As a door shuts, this part guides the switch's shaft into the door handle; with the switch ON or padlocked it holds the door against a 200 N tug. It lies on the door's outer face, over a 22.5 mm hole and inside a 58 mm foam ring. From the hole's centre, two 4.2 mm screws pass 18 mm left and right, under bosses 1.5 mm off the door. Two 3 mm countersunk screws from the door side, 16 left and right, 14 below, enter bosses 3 mm off it. The shaft is 6 mm square with a 2.5 mm tip, and may arrive 3 mm aside. Its 2.5 x 12 mm cross pin, level in OFF and upright in ON, may pass only in OFF. A padlock latch, 20.6 mm wide, slides 3.4 mm upward in front, 1.6 to 3.1 off the door, 2 to 25 below centre. 30,000 a year.

Funnel, keyhole, guides and screw seats come out of one two-plate die in zinc, strong enough for the tug and hard enough for a steel shaft to slide on.

The plate is 1.5 mm thick and fills the space under the handle's bosses. The funnel behind it is 19.5 mm outside, which leaves 1.5 mm all round in the door's hole. Its 16.5 mm mouth catches the tip up to (16.5 - 2.5) / 2 = 7 mm too high or too low, and its walls lead to an 8.8 mm hole that clears the shaft's 8.5 mm corners.

A level slot, 13.4 x 3.3 mm, lets the cross pin through in OFF. The shaft's 2.5 mm tip fits it too, and jams there if it arrives further to the left or right than the slot's corners with the round hole, sqrt(4.4² - 1.65²) = 4.1 mm from the centre. Sideways the funnel is thus good for no more than 4 mm, against the 3 mm needed. In ON the upright pin overlaps the round hole by 1.6 mm at each end and takes 100 N there. The funnel's wall backs that rim, so the metal grows from about 0.9 mm at the hole to 4 mm under the pin's ends.

Two guides, 1.6 mm high, lead the latch with 0.15 mm of play a side. Raised seats meet the deeper pair of bosses.

The part in CadQuery (millimetres):

```python
"""Door catch. Its funnel gathers the shaft as the door shuts; the cross pin passes its keyhole only in OFF. It has no tool release in ON.

X points right, Y up and Z forward, from the centre of the door's hole; Z = 0 lies 1 mm (DOOR_GAP) in front of the door's outer face."""

import math

import cadquery as cq

DOOR_SCREW_X = 18
CATCH_T = 1.5
CROSS_PIN_D = 2.5
CROSS_PIN_L = 12
DOOR_GAP = 1
LATCH_Z = 0.6
LATCH_T = 1.5
LATCH_W = 20.6
CATCH_SCREWS = [(16, -14), (-16, -14)]
CATCH_BOSS = 2


def mirrored(corners):
    """A whole outline from the corners of its right half."""
    return corners + [(-x, y) for x, y in corners[::-1]]


def post(d, z0, z1, taper, points=((0, 0),)):
    """A round pad or pocket from z0 that narrows toward z1 by its draft."""
    height = abs(z1 - z0)
    cone = cq.Solid.makeCone(
        d / 2,
        d / 2 - height * math.tan(math.radians(taper)),
        height,
        cq.Vector(0, 0, z0),
        cq.Vector(0, 0, z1 - z0),
    )
    return cq.Workplane("XY").pushPoints(points).eachpoint(lambda loc: cone.moved(loc))


FOOT_HOLE, FOOT_SINK = 3.3, 5.6
KEYHOLE_D, KEYHOLE_L, KEYHOLE_W, FUNNEL_D, FUNNEL_Z = 8.8, CROSS_PIN_L + 1.4, CROSS_PIN_D + 0.8, 16.5, -8

front = CATCH_T - DOOR_GAP
corners = mirrored([(12.5, -25.5), (24, -13), (24, 6), (8, 12)])
plate = (
    cq.Sketch()
    .polygon(corners + corners[:1])
    .vertices("not <Y")
    .fillet(4)
    .reset()
    .vertices("<Y")
    .fillet(3)
    .reset()
)
ribs = (
    cq.Workplane("XY", origin=(0, -13, front))
    .rarray(LATCH_W + 1.75, 1, 2, 1)
    .rect(1.45, 22)
    .extrude(LATCH_Z + LATCH_T - front, taper=2)
)
funnel = (
    cq.Workplane("XY", origin=(0, 0, FUNNEL_Z))
    .slot2D(FUNNEL_D - 0.5, 9)
    .workplane(offset=-FUNNEL_Z)
    .slot2D(KEYHOLE_L - 0.2, KEYHOLE_W - 0.3)
    .loft(ruled=True)
)
door_screws = [(-DOOR_SCREW_X, 0), (DOOR_SCREW_X, 0)]

result = (
    cq.Workplane("XY", origin=(0, 0, -DOOR_GAP))
    .placeSketch(plate)
    .extrude(CATCH_T, taper=2)
    .union(post(FUNNEL_D + 3, -DOOR_GAP, FUNNEL_Z, 2))
    .union(ribs)
    .union(post(6.5, front, CATCH_BOSS, 2, CATCH_SCREWS))
    .cut(post(FOOT_HOLE + 0.1, -DOOR_GAP, CATCH_BOSS, 1, CATCH_SCREWS))
    .cut(post(FOOT_SINK, -DOOR_GAP, front, 45, CATCH_SCREWS))
    .cut(post(4.6, front, -DOOR_GAP, 2, door_screws))
    .cut(post(FUNNEL_D, FUNNEL_Z, 0, 27))
    .cut(funnel)
    .cut(cq.Workplane("XY").circle(KEYHOLE_D / 2).extrude(2, both=True))
    .cut(cq.Workplane("XY").slot2D(KEYHOLE_L, KEYHOLE_W).extrude(2, both=True))
)
```
